Cooks read a kitchen scale's dial through this piece, and it keeps flour and splashes off the pointer. Heights count forward from the housing's front. The dial sits in a round steel case whose flat rim is 149 mm across, 0.5 mm thick, with its front face at 7.5 mm; the space behind the rim is free down to 3 mm. The dial itself is 142 mm across and reaches 7.2 mm, and the pointer's hub ends at 6.7 mm. A green disc, 49 mm across and 0.3 mm thick, is stuck inside over the middle. The cover must go on by hand without screws, stay on when knocked, and come off for service with a flat blade. 100,000 are needed a year, and every extra movement in the tooling costs money.

It must be clear, tough and a little springy, so I mould it in polycarbonate with a 1.6 mm wall. The front stands at 13.5 mm, which leaves about 5 mm between the green disc and the pointer's hub.

The cover rests on the front of the rim, and a skirt reaches round it with 0.3 mm of play. Four barbs, each 5° long, catch 0.5 mm behind the rim. Barbs normally need slides in the mould. Here a window in front of each lets a blade of the cavity shape it, so the mould simply opens. The windows lie outside the line where the cover seats, so they don't lead straight to the dial.

A notch in the skirt, nearly 9 mm wide at its edge, takes the service blade. The two barbs beside it have sloped catches that let go when pried; the other two are square and hold. The plastic enters in the middle, where the disc hides the mark, and fills evenly to the rim.

The model, in FreeCAD:

```python
"""Dial cover."""

import math

import FreeCAD as App
import Part
from FreeCAD import Vector

CASE_T = 0.5
CASE_R = 74.5
CASE_H = 7.5
COVER_R, DOME_R, COVER_BACK, COVER_STEP, COVER_FRONT = 76.5, 73.3, 3.5, 9.5, 13.5
COVER_WALL, COVER_ROUND, COVER_DRAFT, COVER_PLAY = 1.6, 3.2, 0.3, 0.3
BARB_ARC, BARB_R, BARB_Z, NOTCH_W = 5, CASE_R - 0.5, CASE_H - CASE_T - 0.2, 10  # barbs snap behind the case's rim
BARBS = {-45: 1, 45: 1, 135: 0, 225: 0}  # angle: slope of the catch. The two beside the notch let go when pried

AXIS = Vector(0, 0, 1)


def plate(*corners):
    """A flat outline, counter-clockwise, by corners (x, z) or (x, z, radius). The first corner is sharp."""
    points = [Vector(corner[0], 0, corner[1]) for corner in corners]
    edges = []
    last = points[0]
    for corner, before, point, after in zip(corners[1:], points, points[1:], points[2:] + points[:1]):
        if len(corner) == 2:
            edges.append(Part.LineSegment(last, point).toShape())
            last = point
            continue
        radius = corner[2]
        back, ahead = (before - point).normalize(), (after - point).normalize()
        half = back.getAngle(ahead) / 2
        start = point + back * (radius / math.tan(half))
        middle = point + (back + ahead).normalize() * (radius / math.sin(half) - radius)
        end = point + ahead * (radius / math.tan(half))
        edges.append(Part.LineSegment(last, start).toShape())
        edges.append(Part.Arc(start, middle, end).toShape())
        last = end
    edges.append(Part.LineSegment(last, points[0]).toShape())
    return Part.Face(Part.Wire(edges))


def bowl(section):
    """A section turned about the z axis."""
    return section.revolve(Vector(), AXIS, 360)


def round_the_rim(section, arc, angle):
    """A section turned through a short arc, whose middle lies at that angle."""
    return section.revolve(Vector(), AXIS, arc).rotated(Vector(), AXIS, angle - arc / 2)


def barb_windows():  # the mould reaches the barbs through them
    outer, top = CASE_R + COVER_PLAY + COVER_DRAFT, COVER_STEP + 0.5
    return [round_the_rim(plate(*[(r, BARB_Z + slope * (r - CASE_R)) for r in (BARB_R, outer)], (outer + 0.1, top), (BARB_R - 0.15, top)),
                          6 * BARB_ARC, angle) for angle, slope in BARBS.items()]


def cover_shell():
    skirt, inner, ceiling = CASE_R + COVER_PLAY, DOME_R - COVER_WALL, COVER_FRONT - COVER_WALL
    root = skirt + COVER_DRAFT + 0.1
    barb = plate((BARB_R, CASE_H), (BARB_R, BARB_Z - 1), (root, COVER_BACK), (root, CASE_H + 0.5))
    part = bowl(plate((0, COVER_FRONT), (0, ceiling), (inner - COVER_DRAFT, ceiling, COVER_ROUND - COVER_WALL),
                      (inner, CASE_H), (skirt, CASE_H, COVER_WALL / 4), (skirt + COVER_DRAFT, COVER_BACK), (COVER_R, COVER_BACK),
                      (COVER_R - COVER_DRAFT, COVER_STEP, 1), (DOME_R, COVER_STEP, 0.6), (DOME_R - COVER_DRAFT, COVER_FRONT, COVER_ROUND)))
    for angle in BARBS:
        part = part.fuse(round_the_rim(barb, BARB_ARC, angle))
    for window in barb_windows():
        part = part.cut(window)
    return part


def cover_notch():  # a blade goes in here, over the case's rim
    height = CASE_H + 0.2
    bottom, top = NOTCH_W / 2, NOTCH_W / 2 - height / math.tan(math.radians(80))
    corners = [(-bottom, 0), (bottom, 0), (top, height), (-top, height), (-bottom, 0)]
    outline = Part.makePolygon([Vector(BARB_R, y, z) for y, z in corners])
    return Part.Face(outline).extrude(Vector(NOTCH_W, 0, 0))


result = cover_shell().cut(cover_notch()).removeSplitter()
Part.show(result)
```
